Rollers under a beam's flanges keep a polishing carriage from lifting. They need a track that is harder and truer than the welded beam. There are two tracks per machine, so 120 a year.

Measured from the track's middle, in mm:
- Rollers of 35 diameter and 18 width run along the outer edge, from 20 to 2 off the centre line on one track and from 21 to 3 on the other. Their centres travel to 1567 each way.
- Each presses with up to 2.2 kN.
- The seat on the beam is flat, ground and 3252 long. It is 42 wide on the first of these tracks, where the flange ends flush with the track's outer edge, and 44 on the other. It has eight M6 threads every 440 mm, 9 off the centre line on the side away from the rollers.
- Nothing may stand proud of the running face.
- Slurry and water reach it.

The part is a plain bar, 3240 x 40 x 10, sawn from C45 and ground. With the roller centres travelling to 1567 mm, the bar's end at 1620 leaves 53 mm beyond them.

Contact pressure decides the steel. With 2.2 kN on about 17 mm of width and a 17.5 mm radius, the peak is near 520 MPa. That is a fair load for C45, while the beam's own mild steel plate would be marked sooner, and a worn bar can be changed.

The screws are countersunk from the running face and sunk 0.3 mm below it. Their row sits 9 mm off the centre, so the 14 mm wide heads end about 4 mm short of the rollers' path. Under the heads some 6 mm of the 10 mm thickness remain to clamp. Both tracks use the same bar, turned end for end.

Bare C45 rusts in slurry and water, so the bar gets a thin coat of water-resistant grease all over, holes included, before it is screwed on. The rollers and the washing wear the grease off the running face, so that face is wiped and oiled whenever the machine is cleaned. Left dry, it rusts, so this goes into the machine's care instructions.

The model, in build123d:

```python
"""Roller strip."""

from build123d import *

DOWN = (0, 0, -1)
CLEAR = {4: 4.5, 5: 5.5, 6: 6.6, 8: 9, 10: 11, 12: 13.5, 16: 17.5, 20: 22}  # ISO 273 medium
SINK = 0.3  # countersunk heads lie this far under the face


def row(pitch, count):
    """Evenly spaced places about zero."""
    return [(k - (count - 1) / 2) * pitch for k in range(count)]


STRIP_W, STRIP_T, STRIP_L, STRIP_X, STRIP_OFF = 40, 10, 3240, row(440, 8), 9  # under the flanges


def facing(points, way):
    """Places at the points, each with its z along way."""
    return [Location(Plane(origin=p, z_dir=way)) for p in points]


def drill(d, points, way, depth):
    """Plain holes into the face that looks along way."""
    with Locations(*facing(points, way)):
        Cylinder(d / 2, depth, align=(Align.CENTER, Align.CENTER, Align.MAX), mode=Mode.SUBTRACT)


def countersink(m, points, way, depth, sink=SINK):
    """Clearance holes for ISO 10642 screws."""
    mouth = 1.12 * m + sink
    drill(CLEAR[m], points, way, depth)
    with Locations(*facing(points, way)):
        Cone(0, mouth, mouth, align=(Align.CENTER, Align.CENTER, Align.MAX), mode=Mode.SUBTRACT)


with BuildPart() as strip:
    Box(STRIP_L, STRIP_W, STRIP_T, align=(Align.CENTER, Align.CENTER, Align.MAX))  # ground C45, greased all over before it is screwed on
    countersink(6, [(x, STRIP_OFF, -STRIP_T) for x in STRIP_X], DOWN, STRIP_T)

result = strip.part
```
